On a cargo drone, each arm tube is gripped at two places between two hub plates. At each place two of these pieces face each other across the tube, one against each plate.

Datum: the tube's axis, midway between the plates.
- Tube: carbon, 30 mm h9; it must be squeezed without being crushed at an edge.
- Plates: inner faces 25 mm from the axis.
- Two M4 through-bolts, 21 mm either side of the axis, square to the plates.
- At the inner place, a 5 mm m6 dowel, 16 mm long, stands square to the plate on the tube's centreline. It must stay in this piece and enter both tube and plate.
- Load: 2.1 kN from the tube toward the plate.
- Room: 15 mm along the tube either way from the bolts; 28 mm to each side of the axis.
- One piece for all places; 4,800 a year.

With 4,800 a year and a shape that can stay constant along the tube, an extrusion die pays. The 6061-T6 bar is sawn to 28 mm, rounded at its ends, drilled and reamed.

The section is a 2.5 mm saddle between two bolt columns, closed by a 2.5 mm bar that lies flat on the plate. The columns are 10 mm wide beside the hollow, which leaves 2.75 mm either side of a 4.5 mm hole. The hollow between saddle and bar saves weight.

Each piece ends 0.5 mm short of the tube's middle. The facing pair therefore leaves a 1 mm slit, and the bolts squeeze the tube instead of closing metal on metal. Over 30 × 27 mm, the 2.1 kN presses with 2.6 MPa. The saddle's lengthwise edges are rounded by 0.6 mm in the die. Its two curved edges lie at the sawn ends, and there the bending tube presses hardest, well above the 2.6 MPa mean. Left sharp, they could crush the carbon. After sawing, a cutter therefore rounds the outline of each end by 0.5 mm, which leaves 27 mm of straight saddle and takes off the saw's burr.

The dowel hole is reamed to 4.98 mm for a press fit through bar and saddle. Every piece has it, so there is only one kind to stock.

CAD program (OpenSCAD, mm):

```openscad
// Root clamp.

$fn = 96;

TUBE_D = 30;
CLEAR_4 = 4.5;
HUB_GAP = 50;
CLAMP_BOLT_Y = 21;
CLAMP_L = 28;
CLAMP_W = 52;
CLAMP_WALL = 2.5;
CLAMP_COLUMN = 10;
SLIT = 1;  // between the halves of every tube clamp, so that the screws squeeze the tube
DOWEL_SEAT_D = 4.98;

CORNER_R = 0.6;  // more than the sawn ends' rounding, which follows these corners
END_R = 0.5;     // spares the bending tube; it runs on round each sawn end's outline
HOLLOW_R = 1.5;
eps = 0.01;

function arc(centre, r, from, to, steps = $fn / 8) =
    [for (k = [0 : steps])
        let (a = from + (to - from) * k / steps)
        centre + r * [cos(a), sin(a)]];

// The section's outline, counterclockwise, drawn in by inset all round
function outline(inset) =
    let (
        r = CORNER_R - inset,
        x = CLAMP_W / 2 - CORNER_R,
        low = SLIT / 2 + CORNER_R,
        high = HUB_GAP / 2 - CORNER_R,
        reach = TUBE_D / 2 + CORNER_R,
        a = asin(low / reach),  // where the tube's arc meets its corner roundings
        lip = reach * cos(a),
        bore = arc([0, 0], TUBE_D / 2 + inset, 180 - a, a, $fn / 2)
    )
    concat(
        arc([x, low], r, -90, 0),
        arc([x, high], r, 0, 90),
        arc([-x, high], r, 90, 180),
        arc([-x, low], r, 180, 270),
        arc([-lip, low], r, 270, 360 - a),
        [for (k = [1 : len(bore) - 2]) bore[k]],
        arc([lip, low], r, 180 + a, 270)
    );

// The outline extruded along z, with both ends rounded
module rounded_extrusion() {
    steps = $fn / 8;
    lower = [for (k = [0 : steps])
        let (a = 90 * k / steps)
        [-CLAMP_L / 2 + END_R * (1 - cos(a)), END_R * (1 - sin(a))]];
    layers = concat(lower, [for (k = [steps : -1 : 0]) [-lower[k][0], lower[k][1]]]);
    n = len(outline(0));
    m = len(layers);

    polyhedron(
        points = [for (layer = layers) for (p = outline(layer[1])) [p[0], p[1], layer[0]]],
        faces = concat(
            [[for (j = [0 : n - 1]) j]],
            [for (i = [0 : m - 2]) for (j = [0 : n - 1])
                [i * n + j, (i + 1) * n + j, (i + 1) * n + (j + 1) % n]],
            [for (i = [0 : m - 2]) for (j = [0 : n - 1])
                [i * n + j, (i + 1) * n + (j + 1) % n, i * n + (j + 1) % n]],
            [[for (j = [n - 1 : -1 : 0]) (m - 1) * n + j]]
        ),
        convexity = 6
    );
}

module hollow() {
    offset(r = HOLLOW_R) offset(delta = -HOLLOW_R)
        difference() {
            translate([-CLAMP_W / 2 + CLAMP_COLUMN, 0])
                square([CLAMP_W - 2 * CLAMP_COLUMN, HUB_GAP / 2 - CLAMP_WALL]);
            circle(r = TUBE_D / 2 + CLAMP_WALL);
        }
}

module hole(d) {
    cylinder(d = d, h = HUB_GAP / 2 + eps);
}

// The extrusion: a saddle between two bolt columns, under a bar that bears on the plate.
difference() {
    rotate([90, 0, 90])
        difference() {
            rounded_extrusion();
            linear_extrude(CLAMP_L + 2 * eps, center = true, convexity = 4)
                hollow();
        }
    for (side = [-1, 1])
        translate([0, side * CLAMP_BOLT_Y, 0])
            hole(CLEAR_4);
    hole(DOWEL_SEAT_D);
}
```
